The left leg of a powered exoskeleton pushes the thigh back through a padded band, and this piece joins that band to a steel pivot on the outside of the leg. From the pivot, on the face of a metal foot 24 mm along the thigh and 29 mm across it, 12 mm of that in front: the band's centre lies 23 mm down the thigh, 37 rearward and 90 inward; the band is 140 mm square outside with 60 mm corners, 96 mm high, and is screwed on at its front by two M4 screws 20 mm apart along the thigh. The pivot is a 10 × 16 mm shoulder screw with a 16 mm head and a 16 mm wave washer, a 4 mm pin stands out 6 mm, 12.5 mm rearward of the pivot, to limit tilt to 15 degrees each way, the thigh pushes forward with 119 N, and 200 are needed a year.

The push acts 90 mm inward of the pivot, so it also tips the shell with 119 × 0.09 = 10.7 N m. That moment decides the shape. PA12 powder printing makes the curved shell, boss and rib in one piece.

A 34 mm boss faces the foot and leans on its front edge. With 12 mm of lever the screw pulls 10.7 / 0.012 = 890 N, which its head spreads over about 116 mm² of nylon, or 8 MPa. A rib 10 mm wide carries the push from the boss round to the front.

The shell is 2.2 mm thick and 70 mm high, and covers only the front half of the band, since the thigh pushes there. Two 10 mm bosses hold threaded inserts for the band's screws, and two slots let air through.

The boss has a 0.5 mm recess for the wave washer, and an arc slot 4.5 mm wide and 6.5 mm deep whose ends stop the pin.

The part in OpenSCAD (millimetres):

```openscad
// Cuff shell left: x runs down the thigh, y rearward, z outward; the pivot's axis meets the foot's face at (304, -59, -18).

$fn = 240;
eps = 0.01;

CUFF_TILT = 15;
HANDS = [1, -1];
INSERT = [4, 5, 6];
CUFF_WASHER = [10.2, 16, 0.2, 0.8];  // wave washer: bore, outside, sheet, fitted height; 1.23 high when free
CUFF_X = 304;
PIVOT = [0, -59];
FOOT_Z = -18;
PIVOT_PLAY = 0.3;
TILT_PIN_R = 12.5;
TILT_SLOT_W = 4.5;
TILT_SLOT_DEPTH = 6.5;
PIVOT_D = 10;
PIVOT_L = 16;
PIVOT_HEAD = [16, 7];
CUFF_CENTRE = [327, -22, -108];
CUFF_R = 68.5;
CUFF_FLAT = 10;
CUFF_H = 96;
CUFF_T = 1;
SHELL_T = 2.2;
SHELL_BOSS = 34;
SPAR = [[-59, -19, 0], [-77, -19, 15], [-103, -72, 70], [-99, -120, 60], [-84, -146, 0], [-59, -146, 0]];  // the rib that carries the thigh's push to the pivot: y, z, radius
SPAR_W = 10;
WEB_T = 1;
CUFF_SCREWS = 20;

function polar(r, angle, centre = [0, 0]) =
    [centre[0] + r * cos(angle), centre[1] + r * sin(angle)];

function slope(a, b) = atan2(b[1] - a[1], b[0] - a[0]);

// The arc that rounds the corner (x, y, radius): its centre, radius, first angle and sweep.
function corner(before, at, after) =
    let (first = slope(before, at),
         second = slope(at, after),
         sweep = (second - first + 540) % 360 - 180,
         r = sweep < 0 ? -at[2] : at[2],
         start = polar(-r * tan(sweep / 2), first, at))
    [polar(r, first + 90, start), r, first - 90, sweep];

function arc_points(arc) =
    let (n = arc[1] == 0 ? 0 : ceil($fn * abs(arc[3]) / 360))
    [for (i = [0 : n]) polar(arc[1], arc[2] + arc[3] * i / max(n, 1), arc[0])];

module outline(arcs) {
    polygon([for (arc = arcs) each arc_points(arc)]);
}

module rounded(corners) {
    n = len(corners);
    outline([for (k = [0 : n - 1])
        corner(corners[(k + n - 1) % n], corners[k], corners[(k + 1) % n])]);
}

module pad(z0, z1) {
    translate([0, 0, min(z0, z1)])
        linear_extrude(height = abs(z1 - z0))
            children();
}

// profile in y and z, raised along x
module pad_yz(x0, x1) {
    rotate([90, 0, 90]) pad(x0, x1) children();
}

// profile in x and z, raised along -y
module pad_xz(d0, d1) {
    rotate([90, 0, 0]) pad(d0, d1) children();
}

module discs(points, d) {
    for (p = points) translate(p) circle(d = d);
}

module oblong(x, y, length, width, r) {
    hull()
        for (i = [-1, 1], j = [-1, 1])
            translate([x + i * (length / 2 - r), y + j * (width / 2 - r)])
                circle(r);
}

module span(xs, ys, r) {
    oblong((xs[0] + xs[1]) / 2, (ys[0] + ys[1]) / 2, abs(xs[1] - xs[0]), abs(ys[1] - ys[0]), r);
}

function about(width) = [-width / 2, width / 2];

CUFF_STRAP_R = CUFF_R + (CUFF_T + WEB_T) / 2;
SHELL_R = CUFF_STRAP_R + WEB_T / 2;

x = CUFF_CENTRE[0];
y = CUFF_CENTRE[1];
z = CUFF_CENTRE[2];
face = FOOT_Z - PIVOT_PLAY;
pivot = [CUFF_X, PIVOT[1]];
inserts = [for (along = about(CUFF_SCREWS)) [x + along, z]];
top = x - CUFF_H / 2;
bottom = x + CUFF_H / 2 - 26;

module cuff_section(r) {
    oblong(y, z, 2 * r, 2 * r, r - CUFF_FLAT);
}

module tilt_slot() {
    first = 91.15 - CUFF_TILT;
    last = 88.85 + CUFF_TILT;
    outline([
        [pivot, TILT_PIN_R + TILT_SLOT_W / 2, first, last - first],
        [pivot, TILT_PIN_R - TILT_SLOT_W / 2, last, first - last]
    ]);
    discs([for (a = [first, last]) polar(TILT_PIN_R, a, pivot)], TILT_SLOT_W);
}

difference() {
    union() {
        intersection() {
            pad_yz(top - 1, bottom + 1) cuff_section(SHELL_R + SHELL_T);
            pad(2 * z, 0) span([top, bottom], [y - 2 * CUFF_R, y], 14);  // it wraps the front of the thigh
        }
        pad(z + CUFF_R / 2, face) discs([pivot], SHELL_BOSS);  // under load the face of this boss bears on the foot's front edge
        pad_yz(pivot[0] - SPAR_W / 2, pivot[0] + SPAR_W / 2) rounded(SPAR);
        // insert bosses
        pad_xz(SHELL_R - y - 1, SHELL_R - y + INSERT[2]) discs(inserts, 2 * INSERT[1]);
    }

    pad_yz(top - 2, bottom + 2) cuff_section(SHELL_R);

    // pivot: washer, shank and head
    pad(face + eps, FOOT_Z - CUFF_WASHER[3]) discs([pivot], CUFF_WASHER[1] + 1);
    pad(face + eps, z) discs([pivot], PIVOT_D + 0.4);
    pad(FOOT_Z - PIVOT_L + 0.05, z) discs([pivot], PIVOT_HEAD[0] + 1);

    // the tilt pin's slot
    pad(face + eps, face - TILT_SLOT_DEPTH) tilt_slot();

    pad_xz(SHELL_R - y - 2, SHELL_R - y + INSERT[2] + eps) discs(inserts, INSERT[1]);

    for (k = HANDS)  // vents
        pad_xz(-y, 2 * CUFF_R - y)
            span([pivot[0] + SPAR_W + 2, bottom - 8], [z + 22 * k - 3.5, z + 22 * k + 3.5], 3.5);
}
```
